An air cleaner of 1.4 kg sits on a folded steel bracket on top of a diesel engine's flywheel housing, and the bracket's level shelf needs bracing against its upright so that it doesn't nod with the engine's 50 Hz firing pulses. From the corner where shelf and upright meet, the shelf's underside reaches 100 outward and the upright's face 97 down, ending in a bend that takes up its last 6; the corner itself has an inside radius of 3. The bracket is 3 thick and 200 wide, the cleaner's bolts enter from below 40 to each side of its middle and 56 out from the upright, and one brace near each edge makes 2,400 a year.

The cleaner weighs only 1.4 x 9.81 = 14 N, so this part is there for stiffness. A flat plate in the corner does that best, because it is loaded in its own plane. It is laser-cut from 3 mm DC01, the bracket's own gauge, welded to shelf and upright and powder-coated with them.

The plate is nearly a triangle, 94 along the shelf and 87 down the upright. It covers most of both faces, yet stops 6 short of the shelf's tip and 4 above the start of the lower bend, so there is flat sheet for the ends of the welds.

The inner corner is cut off by 8 x 8. It clears the bracket's bend radius of 3, and the plate seats on both flat faces.

The two outer ends are blunt, 8 wide, since a sharp point would burn away under the weld. With one plate near each edge, the middle of the shelf stays open for the spanner on the cleaner's bolts.

The model, in CadQuery:

```python
"""Bracket gusset.

x and z run from the front of the engine's block, on the crank axis, with z up: the corner of shelf and upright lies at x = 580, z = 323.
y runs from the middle of the plate's thickness.
"""

import cadquery as cq

BRACKET = 3
HOUSING_TOP = 226
CLEANER_FOOT = 326
PERCH_X = (510, 580, 680)

(_, upright, tip), low, top = PERCH_X, HOUSING_TOP + 10, CLEANER_FOOT - BRACKET
gusset = (
    cq.Workplane("XZ")
    .polyline([(upright, low), (upright + 8, low), (tip - 6, top - 8), (tip - 6, top), (upright + 8, top), (upright, top - 8)])
    .close()
    .extrude(BRACKET / 2, both=True)
)

result = gusset
```
